Stacked 25.5 mm high, this sheet forms the stator core of an 8-pole motor that runs at 8000 rpm; at 51 a motor, 306,000 are needed a year. About the motor's axis, the stack goes into a 60 mm bore with a 2 mm key standing in to 29 mm radius at the bottom, and surrounds a rotor 29.4 mm across that needs 0.5 mm of air. Twelve coils of 98 turns of 0.335 mm wire are wound in place by a 1.2 mm needle over 0.25 mm slot liners, and end insulators locate by 1.5 mm pegs on a 55 mm circle at 0°, 150° and 210°.

306,000 equal sheets a year call for a progressive die. The strip is 0.5 mm M400-50A, coated with a varnish that bonds the stack when baked. Eight poles at 8000 rpm mean 533 Hz; 0.35 mm strip would roughly halve the eddy loss, but takes 73 sheets instead of 51.

The bore is 30.4 mm, which gives the air gap. Each of the twelve teeth is 4.2 mm wide and gathers flux from 8 mm of bore, so 0.8 T in the gap becomes 1.5 T in the tooth. At least 3.3 mm of ring remains behind the slots. Their openings are 2 mm, which leaves the needle 0.4 mm a side.

The outside is 59.9 mm, with 0.05 mm a side for adhesive. The key's notch, 2.1 mm wide and 1.25 mm deep, lies behind a tooth, where the ring is thickest. The three 1.6 mm peg holes also lie behind teeth and serve as pilots in the die.

CAD program (CadQuery, mm):

```python
"""Lamination."""

import math
import cadquery as cq

KEY_SLOT = 2.1
KEY_SLOT_DEEP = 1.25
KEY_SLOT_R = 0.3
SLOTS = 12
SHEET_T = 0.5
SHEET_D, SHEET_BORE = 59.9, 30.4
TOOTH_W, SLOT_GAP, TIP_END, SLOT_START, TOOTH_END, SLOT_R, APEX_R = 4.2, 2, 16, 17, 25.8, 0.5, 2
HALF_PITCH = 180 / SLOTS
SLOT_END = TOOTH_END / math.cos(math.radians(HALF_PITCH))  # each half of a slot's floor is square to its tooth
PEG_PCD = 55
PEG_HOLE = 1.6
PEG_TURNS = (0, 150, 210)


def polar(radius, degrees):
    return radius * math.cos(math.radians(degrees)), radius * math.sin(math.radians(degrees))


def lean(length, degrees):
    return length * math.tan(math.radians(degrees))


def slot_half_width(along):
    return lean(along, HALF_PITCH) - TOOTH_W / 2 / math.cos(math.radians(HALF_PITCH))


SLOT_CORNER = TOOTH_END * math.cos(math.radians(HALF_PITCH)) + TOOTH_W / 2 * math.sin(math.radians(HALF_PITCH))  # where flank and floor meet


def slot_outline():
    """A slot about the x axis, open to the bore."""
    half = [(SHEET_BORE / 2 - 1, SLOT_GAP / 2), (TIP_END, SLOT_GAP / 2), (SLOT_START, slot_half_width(SLOT_START)), (SLOT_CORNER, slot_half_width(SLOT_CORNER))]
    return [(x, -y) for x, y in half] + [(SLOT_END, 0)] + half[::-1]


def edges_between(x0, x1):
    return cq.selectors.BoxSelector((x0 - 0.1, -SHEET_D, -1), (x1 + 0.1, SHEET_D, SHEET_T + 1))


def toothed(outside, bore):
    slot = (
        cq.Workplane("XY")
        .polyline(slot_outline())
        .close()
        .extrude(SHEET_T)
        .edges("|Z")
        .edges(edges_between(TIP_END, SLOT_START))
        .fillet(0.3)
        .edges("|Z")
        .edges(edges_between(SLOT_CORNER, SLOT_CORNER))
        .fillet(SLOT_R)
        .edges("|Z")
        .edges(">X")
        .fillet(APEX_R)
    )
    ring = cq.Workplane("XY").circle(outside / 2).circle(bore / 2).extrude(SHEET_T)
    for k in range(SLOTS):
        ring = ring.cut(slot.rotate((0, 0, 0), (0, 0, 1), HALF_PITCH * (2 * k + 1)))
    return ring


PEGS = [polar(PEG_PCD / 2, turn) for turn in PEG_TURNS]

key_slot = (
    cq.Workplane("XY", origin=(0, -SHEET_D / 2, 0))
    .rect(KEY_SLOT, 2 * KEY_SLOT_DEEP)
    .extrude(SHEET_T)
    .edges("|Z")
    .fillet(KEY_SLOT_R)
)

sheet = (
    toothed(SHEET_D, SHEET_BORE)
    .faces(">Z")
    .workplane(origin=(0, 0, SHEET_T))
    .pushPoints(PEGS)
    .hole(PEG_HOLE)  # pilots in the die; they take the insulators' pegs
    .cut(key_slot)
)

result = sheet
```
